- The body of a hubless thruster's rotor: magnets outside, propeller inside, a bearing runner on each end. Sea water all round.
- Datum: the duct's middle; distances along the axis.
- Propeller: a plastic band 212 mm across, slid in from aft, pushing ahead with 1,910 N on its step at 55.5 ahead. Ten M5 screws from inside, five at 35.5 aft and five at 45 ahead, each row 72° apart, the rows 26° apart.
- Runners: 219 mm bore, over the last 10 mm at each end, from 50 to 60.
- Steel yoke and magnets: 215 mm inside, 233 mm outside, 60 mm long, centred 6 ahead, to be sealed from water.
- Stator bore: 237 mm; keep at least 1 mm of water.
- End rings' lips, 210.8 mm across, reach in to 60.5 at both ends.
- Torque: 130 N m at peak.
- 150 a year.

One piece ties magnets, propeller and runners together. Its steel is 1.4547 (6 % molybdenum), which is not magnetic, so it doesn't short the field. 316 isn't magnetic either, but it resists only open, moving sea water: in narrow, still gaps it pits. The propeller's band leaves such a gap, (212.4 - 212)/2 = 0.2 mm, against the thin wall under the magnets, and no anode is joined to the rotor. A pit through that wall would let the sea in to yoke and magnets; 1.4547 stands such gaps far better. The runners, the propeller's screws and the steel bushes that these draw against the bore sit in gaps as tight, so I ask their designers for 1.4547 too. I turn the body from tube.

The outside is 234.6 mm, which leaves 1.2 mm of water to the stator. A channel 67 mm long takes yoke and magnets, with 3.5 mm at each end for the resin that seals them. Only 1.2 mm of wall is left under it, but peak torque shears that at just 130,000/(2π x 106.8² x 1.2) = 1.5 MPa.

The lands beside the channel are 11 mm thick, so the propeller's M5 threads go there and no screw pierces the sealed channel.

The bore is 212.4 mm. A 3 mm wide shoulder, 209 mm inside, takes the thrust ahead at about 4 MPa on the plastic, and stops 2 mm short of the end ring's lip.

The ends are turned to 219.08 mm for a shrink fit, and each runner stops against its land.

The model, in FreeCAD:

```python
"""Rotor tube. One piece of 1.4547, the steel for its runners, screws and bushes too. Yoke and magnets lie sealed in its channel; the screws' holes pass through the lands beside it, which are drilled to balance the rotor."""

import FreeCAD as App
import Part
from FreeCAD import Vector
from math import cos, radians, sin

LEAD_IN = 0.5
CORE_Z = -6
POT_END = 50
MAGNET_LENGTH = 60
TUBE_BORE_R, CHANNEL_R, RUNNER_SEAT_R, ROTOR_R = 106.2, 107.4, 109.5, 117.3
CHANNEL_END, LAND_END, TUBE_END = MAGNET_LENGTH / 2 + 3.5, POT_END, 60
CHANNEL = (CORE_Z - CHANNEL_END, CORE_Z + CHANNEL_END)
RUNNER_END = 63
LIP_END = RUNNER_END - 2.5
PRESS = 0.04  # on the radius; each of these fits stops on a shoulder
BLADES = 5
BLADE_ANGLE = -96
REBATE_Z = LIP_END - 2
SHOULDER_R = 104.5
SHOULDER_Z = -55.5
PROP_SCREW_ROWS = ((13, 35.5), (-13, -45))  # angle from the blade, and aft
_TUBE_HALF = [(ROTOR_R, LAND_END, LEAD_IN), (RUNNER_SEAT_R + PRESS, LAND_END), (RUNNER_SEAT_R + PRESS, TUBE_END, LEAD_IN), (TUBE_BORE_R, TUBE_END, LEAD_IN)]
_SHOULDER = [(TUBE_BORE_R, SHOULDER_Z), (SHOULDER_R, SHOULDER_Z, 0.3), (SHOULDER_R, -REBATE_Z, 0.3), (TUBE_BORE_R, -REBATE_Z)]
_CHANNEL = [(ROTOR_R, CHANNEL[0]), (CHANNEL_R, CHANNEL[0]), (CHANNEL_R, CHANNEL[1]), (ROTOR_R, CHANNEL[1])]
TUBE = _TUBE_HALF + _SHOULDER + [(r, -z, *c) for r, z, *c in reversed(_TUBE_HALF)] + _CHANNEL


def polar(r, angle):
    return r * cos(radians(angle)), r * sin(radians(angle))


def outline(corners):
    """The points of a half section in the XZ plane; a corner's third number is its chamfer."""
    points = []
    for before, (r, z, *size), after in zip(corners[-1:] + corners[:-1], corners, corners[1:] + corners[:1]):
        corner = Vector(r, 0, z)
        if not size:
            points.append(corner)
            continue
        for p in (before, after):
            along = Vector(p[0] - r, 0, p[1] - z).normalize()
            points.append(corner + along * size[0])
    return points


def figure(corners):
    """The face of an outline, as a half section to revolve about Z."""
    points = outline(corners)
    return Part.Face(Part.makePolygon(points + points[:1]))


PROP_SCREWS = [(BLADE_ANGLE + 360 / BLADES * k + angle, z) for angle, z in PROP_SCREW_ROWS for k in range(BLADES)]

tube = figure(TUBE).revolve(Vector(0, 0, 0), Vector(0, 0, 1), 360)

holes = []
for a, z in PROP_SCREWS:
    start = Vector(*polar(SHOULDER_R, a), z)
    holes.append(Part.makeCylinder(5 / 2, ROTOR_R - SHOULDER_R + 1, start, Vector(*polar(1, a), 0)))

result = tube.cut(holes)
Part.show(result)
```
